Servo motor shaft, 6,000 a year. Positions are from the mounting face, forward positive.

Output end: 24 mm diameter from 0 to 50, key 8 x 7 x 32, M8 centre thread. It passes 54 N m and takes 1,000 N across at 25.
Lip seal on 30 mm, from -7 to -14.
Front bearing 30 x 62 x 16, from -17 to -33, held both ways.
Rotor core, 36 mm bore, from -44 to -194, with a 4 mm plate at each end; its sheets have a key tab 5.9 wide and 2 high. It is shrunk on from the rear.
Brake hub, 25 mm bore, from -214 to -236, key 8 x 7 x 18, 20 N m, held both ways.
Rear bearing 20 x 42 x 12, from -245 to -257.
Encoder: cone 1:10, 9.25 mm across at the shaft's rear face at -264, drawn in by an M4 bolt that reaches 19 mm in.

The diameters fall away from one collar, 40 mm across and 7 wide, between front bearing and rotor. Everything can then slide on from its own end, and the collar is the stop for both.

C45 turned from bar is strong enough. At the output keyway, taken as a 20 mm round, 54 N m gives 16 x 54,000 / (π x 20³) = 34 MPa. Bearing and rotor seats are ground, with reliefs 0.3 mm deep at the shoulders so the wheel can run out. The bearing seats are 0.007 mm over size for a press fit, and the rotor seat 0.05 for a shrink fit.

Under the lip seal plain C45 is too soft: it has about 200 HB, where the lip needs at least 45 HRC, and 55 HRC where dirt reaches it. The lip would wear a groove and leak. So the 30 mm diameter is induction-hardened to 55 HRC from -5 to -14, 1 mm deep when finished. This comes ahead of grinding, which takes off the scale and any distortion. The hard band ends 1.4 mm short of the ring groove, so the bearing seat behind it stays soft.

Grooves for retaining rings hold the front bearing against the collar and the brake hub against a 30 mm neck. All three keyways lie in line and are milled in one clamping. At the rear a 60 degree centre stands in front of the encoder's cone, so the tailstock never touches the ground taper. The M4 thread runs from the cone's floor, 11 mm in, to 21 mm, past the bolt's tip.

The part in CadQuery (millimetres):

```python
"""Shaft."""

import math
import cadquery as cq

LEAD_IN = 0.5
PITCH = {3: 0.5, 4: 0.7, 5: 0.8, 8: 1.25}
FRONT_BEARING, REAR_BEARING = (30, 62, 16), (20, 42, 12)  # 6206 and 6004: bore, outside, width
FRONT_BEARING_X, REAR_BEARING_X = -17, -245  # their front faces
SHEET = 0.5
LAYERS = 300
CORE_X, CORE_LENGTH = -44, SHEET * LAYERS
CORE_END = CORE_X - CORE_LENGTH
BRAKE_X = -214
SHAFT_D, SHAFT_LENGTH, SHAFT_CHAMFER = 24, 50, 0.8
KEY_WIDTH = 8
KEY_LENGTH = 32
KEY_X = 23.5
KEYWAY_DEPTH = 4
KEYWAY_WIDTH = KEY_WIDTH - 0.03  # the middle of P9
END_THREAD, END_THREAD_DEPTH, END_COUNTERSINK = 8, 19, 12.2
BEARING_GRIP, CORE_GRIP = 0.007, 0.05  # interference on the diameter
COLLAR_D, CORE_SEAT_D, NECK_D, BRAKE_SEAT_D, TAIL_D = 40, 36, 30, 25, 16
RELIEF_R, RELIEF_DEPTH = 1, 0.3  # grinding reliefs
TAB_WIDTH, TAB_DEPTH = 6, 2  # the rotor laminations' key
BRAKE_KEY_LENGTH, BRAKE_HUB_LENGTH = 18, 22
TAIL_X, TAPER_D, TAPER, TAPER_DEPTH, TAIL_THREAD_DEPTH = -264, 9.25, 0.1, 11, 21  # encoder cone 1:10
TAIL_COUNTERSINK = 10.5  # a 60 degree centre, which keeps the tailstock off the cone
SHAFT_RING = (28.6, 1.6, 1.5, 5)
HUB_RING = (23.9, 1.3, 1.2, 4.4)
PLATE_THICKNESS = 4


def slope(degrees):
    return math.tan(math.radians(degrees))


def half_section(points):
    """The half section of a round piece, from corners (r, z)."""
    return cq.Workplane("XZ").polyline(points).close()


FRONT_SEAT_END = FRONT_BEARING_X - FRONT_BEARING[2]


def drill_depth(size, thread):
    """How deep the tap drill's full diameter goes under a blind thread."""
    return round(thread + 2.5 * PITCH[size], 1)


def tapped_hole(size, thread, way):
    """A blind tapped hole from z = 0, with the tap drill's hole under it."""
    core, deep = (size - PITCH[size]) / 2, drill_depth(size, thread)
    steps = [(0, 0), (size / 2, 0), (size / 2, thread), (core, thread), (core, deep), (0, deep + core * slope(20))]
    return half_section([(r, way * z) for r, z in steps]).revolve(360, (0, 0), (0, 1))


COLLAR_END = CORE_X + PLATE_THICKNESS
CORE_SEAT_END = CORE_END - PLATE_THICKNESS - 1
BRAKE_KEY_X = BRAKE_X - BRAKE_HUB_LENGTH / 2
REAR_SEAT_END = REAR_BEARING_X - REAR_BEARING[2] - 0.5
# The lip seal's track, on the 30 mm step from -5 to -14, is induction-hardened to 55 HRC before grinding.
FRONT_STEPS = [(SHAFT_D, SHAFT_LENGTH, 0, SHAFT_CHAMFER), (FRONT_BEARING[0] + BEARING_GRIP, 0, FRONT_SEAT_END, 1),
               (COLLAR_D, FRONT_SEAT_END, COLLAR_END, 0)]
REAR_STEPS = [(TAIL_D, TAIL_X, REAR_SEAT_END, LEAD_IN), (REAR_BEARING[0] + BEARING_GRIP, REAR_SEAT_END, REAR_BEARING_X, LEAD_IN),
              (BRAKE_SEAT_D, REAR_BEARING_X, BRAKE_X, 0.3), (NECK_D, BRAKE_X, CORE_SEAT_END, LEAD_IN),
              (CORE_SEAT_D + CORE_GRIP, CORE_SEAT_END, COLLAR_END, 0.8)]
GROUND = [FRONT_STEPS[0], FRONT_STEPS[1], REAR_STEPS[1], REAR_STEPS[4], REAR_STEPS[2]]  # shaft end, journals, rotor and brake seats
CENTRE_DEPTH = (TAIL_COUNTERSINK - TAPER_D) / (2 * slope(30) - TAPER)
CONE_LINE = [(TAIL_COUNTERSINK / 2, TAIL_X), *[((TAPER_D - TAPER * depth) / 2, TAIL_X + depth) for depth in (CENTRE_DEPTH, TAPER_DEPTH)]]
RING_GROOVES = [(*SHAFT_RING[:2], FRONT_BEARING_X), (*HUB_RING[:2], BRAKE_X - BRAKE_HUB_LENGTH - HUB_RING[1])]
TAB_WAY_FROM, TAB_WAY_TO = COLLAR_END - 0.5, CORE_SEAT_END - TAB_WIDTH
KEYWAYS = [(KEYWAY_WIDTH, KEY_LENGTH, KEY_X, SHAFT_D / 2 - KEYWAY_DEPTH),
           (TAB_WIDTH, TAB_WAY_FROM - TAB_WAY_TO, (TAB_WAY_FROM + TAB_WAY_TO) / 2, CORE_SEAT_D / 2 - TAB_DEPTH - 0.3),
           (KEYWAY_WIDTH, BRAKE_KEY_LENGTH, BRAKE_KEY_X, BRAKE_SEAT_D / 2 - KEYWAY_DEPTH)]


def step_line(steps):
    """Corners (r, z) of shaft steps, each with a chamfer where it starts."""
    line = []
    for d, start, end, edge in steps:
        line += [(d / 2 - edge, start), (d / 2, start + math.copysign(edge, end - start))] if edge else [(d / 2, start)]
        line.append((d / 2, end))
    return line


cone_depth = (END_COUNTERSINK - END_THREAD) / 2 / slope(30)
shaft = half_section([(0, SHAFT_LENGTH - cone_depth), (END_THREAD / 2, SHAFT_LENGTH - cone_depth), (END_COUNTERSINK / 2, SHAFT_LENGTH),
                      *step_line(FRONT_STEPS), *step_line(REAR_STEPS)[::-1], *CONE_LINE,
                      (0, TAIL_X + TAPER_DEPTH)]).revolve(360, (0, 0), (0, 1))
for d, width, z in RING_GROOVES:
    groove = half_section([(d / 2, z), (COLLAR_D, z), (COLLAR_D, z + width), (d / 2, z + width)])
    shaft = shaft.cut(groove.revolve(360, (0, 0), (0, 1)))
for z, size, thread, way in ((SHAFT_LENGTH, END_THREAD, END_THREAD_DEPTH, -1), (TAIL_X, 4, TAIL_THREAD_DEPTH, 1)):
    shaft = shaft.cut(tapped_hole(size, thread, way).translate((0, 0, z)))
for d, start, end, _ in GROUND:
    relief = cq.Solid.makeTorus(d / 2 - RELIEF_DEPTH + RELIEF_R, RELIEF_R,
                                cq.Vector(0, 0, end + math.copysign(RELIEF_R, start - end)), cq.Vector(0, 0, 1))
    shaft = shaft.cut(cq.Workplane(obj=relief))
for width, length, z, floor in KEYWAYS:
    keyway = cq.Workplane(cq.Plane(origin=(0, floor, z), xDir=(0, 0, 1), normal=(0, 1, 0)))
    shaft = shaft.cut(keyway.slot2D(length, width).extrude(COLLAR_D / 2))

result = shaft
```
